This motor shaft carries a rotor core and a fan at 1,400 rpm and drives a pulley in dust and washdown, with 16.3 N m of torque, a 600 N belt pull at the middle of its output end and 200 N of thrust either way. Rearward from the pulley's shoulder, it needs a 22 mm end from -50 to 0 mm with a 6 x 40 mm key and M8 centre thread, 25 mm seal tracks at 4.5–11.5 and 197–204, 25 mm bearing seats at 14–29 and 178–193, a seat for a 33 mm core bore at 51–161, and a 20 mm fan seat at 208–230 with a 6 x 14 mm key. The front bearing takes all thrust, bearing inner rings measure 33.6 mm outside, rings of 41 mm bore flank the core, the seals go on after the bearings, and the core is ground on the shaft; 50,000 a year.

Belt pull sets the bending: 600 N x 46.5 mm at the front bearing's centre gives 18 MPa in a 25 mm section, which is mild for C45. I turn the shaft from bar, mill two closed keyways and grind the seats.

The steps rise from both ends to a 36 mm collar at 161 mm, so core, bearings and fan go on from the ends, each up to a shoulder. The core's seat is 33.06 mm, for a shrink fit. The bearing shoulders, at 31 mm, stay inside the 33.6 mm inner rings.

The front bearing's shoulder takes forward thrust. A circlip groove 0.55 mm deep takes rearward thrust, at 200 N / 42 mm² = 5 MPa. A second groove keeps the fan on.

A 20-degree cone with a 22.5 mm nose spreads the rear seal's lip. The front cone is only 0.5 mm deep, which leaves the pulley 1 mm of shoulder. Centres of 60 degrees at both ends hold the shaft while the core is ground.

The part in CadQuery (millimetres):

```python
"""Shaft."""

from math import radians, tan
import cadquery as cq

PITCH = {4: 0.7, 5: 0.8, 8: 1.25}
CORE_X = 51
CORE_L = 110
ROTOR_BORE = 33
ROTOR_TIGHT = 0.06
CORE_END = CORE_X + CORE_L
END_D, END_L, END_TAP, END_THREAD = 22, 50, 8, 19  # GOST 31606 shaft end, DIN 332 tapped centre
KEY_W, KEYWAY_DEPTH, KEY_L, FAN_KEY_L = 6, 3.5, 40, 14  # DIN 6885
KEYWAY_W = KEY_W - 0.03  # P9
BEARING_BORE = 25
BEARING_W = 15
FRONT_BEARING = 14
REAR_BEARING = 178
JOURNAL_TIGHT = 0.01  # k6
SHOULDER_D, STOP_D, STOP_L = 31, 36, 6
SEAL_NOSE_D = 22.5
SEAL_LEAD = 20
FAN_X = 208
FAN_SEAT_D = 20
FAN_HUB_L = 22
SHAFT_TAIL = 234
CLIP_GROOVE_D = 19
JOURNAL_GROOVE_D = 23.9
CLIP_GROOVE_W = 1.3
CLIP_X = FAN_X + FAN_HUB_L + 0.3  # leaves the hub room to vary and to grow
SHAFT_GROOVES = [(JOURNAL_GROOVE_D, FRONT_BEARING - CLIP_GROOVE_W), (CLIP_GROOVE_D, CLIP_X)]  # diameter, front wall
KEY_X, FAN_KEY_X = -END_L / 2, FAN_X + FAN_HUB_L / 2


def slope(degrees):
    return tan(radians(degrees))


def turned(*points):
    """An (r, z) outline revolved about z."""
    return cq.Workplane("XZ").polyline(points).close().revolve(360, (0, 0), (0, 1))


def tap_drill_depth(d, thread):
    return thread + 2 * PITCH[d]


def tapped(d, thread):
    """A blind tapped hole down from z = 0."""
    r, core, depth = d / 2, round(d - PITCH[d], 1) / 2, tap_drill_depth(d, thread)
    return turned((0, 1), (r, 1), (r, -thread), (core, -thread), (core, -depth), (0, -depth - core * slope(20)))


SHAFT_STEPS = [(END_D, 0), (BEARING_BORE + JOURNAL_TIGHT, FRONT_BEARING + BEARING_W), (SHOULDER_D, CORE_X - 2), (ROTOR_BORE + ROTOR_TIGHT, CORE_END),
               (STOP_D, CORE_END + STOP_L), (SHOULDER_D, REAR_BEARING), (BEARING_BORE + JOURNAL_TIGHT, FAN_X), (FAN_SEAT_D, SHAFT_TAIL)]
KEYWAYS = [(KEY_X, KEY_L, END_D / 2 - KEYWAY_DEPTH), (FAN_KEY_X, FAN_KEY_L, FAN_SEAT_D / 2 - KEYWAY_DEPTH)]  # middle, length, floor
SHAFT_CHAMFER, CENTRE_D = 0.5, 5
SEAL_CONES = {0: SHAFT_CHAMFER, FAN_X: (BEARING_BORE - SEAL_NOSE_D) / 2}  # station: depth; the front one spares the pulley's shoulder, and takes a fitting sleeve


def shaft_profile():
    """(r, z) along the shaft, with a chamfer on each outer corner, or a cone where a seal's lip goes over it."""
    points, start = [], -END_L
    sizes = [0, *(d for d, _ in SHAFT_STEPS), 0]

    def corner(r, x, way):
        depth = SEAL_CONES.get(x, SHAFT_CHAMFER)
        return [(r - depth, x), (r, x + way * (depth / slope(SEAL_LEAD) if x in SEAL_CONES else depth))][::way]

    for before, after, (d, end) in zip(sizes, sizes[2:], SHAFT_STEPS):
        points += corner(d / 2, start, 1) if before < d else [(d / 2, start)]
        points += corner(d / 2, end, -1) if after < d else [(d / 2, end)]
        start = end
    return points


def make_ring(bore, outside, height):
    return cq.Workplane("XY").circle(outside / 2).circle(bore / 2).extrude(height)


shaft = turned((0, -END_L), *shaft_profile(), (CENTRE_D / 2, SHAFT_TAIL), (0, SHAFT_TAIL - CENTRE_D / 2 / slope(30)))
for d, x in SHAFT_GROOVES:
    shaft = shaft.cut(make_ring(d, STOP_D, CLIP_GROOVE_W).translate((0, 0, x)))

countersink = turned((0, 0), (END_TAP / 2 + 1, 0), (0, -(END_TAP / 2 + 1) / slope(30)))
for tool in (tapped(END_TAP, END_THREAD), countersink):
    shaft = shaft.cut(tool.rotate((0, 0, 0), (1, 0, 0), 180).translate((0, 0, -END_L)))

for middle, length, floor in KEYWAYS:
    keyway = (
        cq.Workplane(cq.Plane(origin=(0, floor, middle), xDir=(0, 0, 1), normal=(0, 1, 0)))
        .slot2D(length, KEYWAY_W)
        .extrude(KEY_W)
    )
    shaft = shaft.cut(keyway)

result = shaft
```
